- This layer bonds a 0.254 mm PET keypad film into a housing's recess and keeps wiped-on 70% ethanol from creeping under the edge.
- Datum: centre of the recess floor, x right, y up the slope.
- Film outline: 192 mm wide, top at y = 49.5 with R16 corners; below y = -7 each side follows R66 for 32°, then R10 for 54°, into a shallow arc.
- The film's key pads, their undersides 0.5 mm above the rest: 12 mm round at (±17.8, 32) and (±35.6, 32); 27 x 12 at (±70, 18) and (±70, -22); 12 x 27 upright at (0, -21.5) and (±27.5, -21.5).
- Under each pad the floor is sunk by 0.6 mm, so that the pad's rim can follow the key down.
- Switch caps stand 0.6 mm above the floor and must not be touched at rest. A click takes 0.4 mm of pad travel, at 5 N or less, of which the switch takes 2.6 N.
- Lamps, 3 mm: y = 42.5, x = 0, ±17.8, ±35.6.
- A flush 85 x 22 pane at (0, 12.5) is held too; 79 x 16 at (0, 13) stays visible.
- Yearly need: 1,000.

Where the adhesive stops decides how hard the keys are to press. A clamped film's stiffness falls with the square of its free span. Stuck right up to a 12 mm pad, it would be (21 / 12)² = 3.1 times as stiff as with 21 mm free. I estimate 2 N for the film at 21 mm, to be tested; three times that would exceed 5 N by itself. With the switch's 2.6 N, the film's 2 N make 4.6 N; the test must show no more than 2.4 N for the film. So the openings stand 4.5 mm clear of the seven long pads.

The round pads lie close to the display. Each pair shares one 38.8 x 20.6 mm opening with its two lamps, and a 3 mm web remains above the window, enough for a steel-rule die. The middle lamp has its own 3.2 mm hole.

The outer border is unbroken and at least 4.9 mm wide, against creeping ethanol. Round the window, 2.5 to 3.5 mm of adhesive holds the pane.

PET with adhesive on both faces, 0.25 mm thick in all, puts the pads' undersides at 0.75 mm, 0.15 mm above the caps.

The model, in build123d:

```python
"""Overlay backing. The overlay's adhesive layer: a closed border, open behind keys, lamps and display."""

from build123d import *

SIDES = (-1, 1)
OVERLAY_WIDE = 192
OVERLAY_HIGH = 99
OVERLAY_R, OVERLAY_WAIST, OVERLAY_SWEEP = 16, -7, [(66, 32), (10, 54)]  # radius and turn of each arc below the waist
WINDOW, WINDOW_Y = (79, 16), 13
BACKING = 0.25
KEY_FREE = 4.5
KEY_D, KEY_PITCH, GROUP_Y, LAMP_Y, LAMP_D = 12, 17.8, 32, 42.5, 3.2
GROUP_KEYS = [(i * KEY_PITCH, GROUP_Y) for i in (-2, -1, 1, 2)]
LONG_KEY, LONG_KEYS = 27, [(side * 70, y) for y in (18, -22) for side in SIDES]
ARROW_KEYS, ARROW_GAP = [(i * 27.5, -21.5) for i in (-1, 0, 1)], 7.5
KEY_PADS = [(LONG_KEYS, LONG_KEY, KEY_D), (GROUP_KEYS, KEY_D, KEY_D), (ARROW_KEYS, KEY_D, KEY_D + 2 * ARROW_GAP)]


def key_plan(grow=0):
    with BuildSketch() as plan:
        for places, wide, high in KEY_PADS:
            with Locations(places):
                SlotOverall(max(wide, high) + 2 * grow, KEY_D + 2 * grow, rotation=90 * (high > wide)) if wide != high else Circle(KEY_D / 2 + grow)
    return plan.sketch


def overlay_plan(grow=0):
    x, y, r = OVERLAY_WIDE / 2 + grow, OVERLAY_HIGH / 2 + grow, OVERLAY_R + grow
    with BuildSketch() as plan:
        with BuildLine():
            edge = Line((x, y - r), (x, OVERLAY_WAIST))
            for radius, turn in OVERLAY_SWEEP:
                edge = JernArc(edge @ 1, edge % 1, radius + grow, -turn)
            JernArc((x, y - r), (0, 1), r, 90)
            mirror(about=Plane.YZ)
            TangentArc(edge @ 1, (-(edge @ 1).X, (edge @ 1).Y), tangent=edge % 1)
            Line((x - r, y), (r - x, y))
        make_face()
    return plan.sketch


low, high = WINDOW_Y + WINDOW[1] / 2 + 3, LAMP_Y + LAMP_D / 2 + 0.5
with BuildPart() as backing:
    with BuildSketch():
        add(overlay_plan())
        add(key_plan(KEY_FREE).faces().filter_by(lambda f: f.center().Y < low), mode=Mode.SUBTRACT)
        with Locations([(side * 1.5 * KEY_PITCH, (low + high) / 2) for side in SIDES]):
            RectangleRounded(KEY_PITCH + KEY_D + 2 * KEY_FREE, high - low, KEY_D / 2, mode=Mode.SUBTRACT)
        with Locations((0, WINDOW_Y)):
            RectangleRounded(*WINDOW, 0.5, mode=Mode.SUBTRACT)
        with Locations((0, LAMP_Y)):
            Circle(LAMP_D / 2, mode=Mode.SUBTRACT)
    extrude(amount=BACKING)

result = backing.part
```
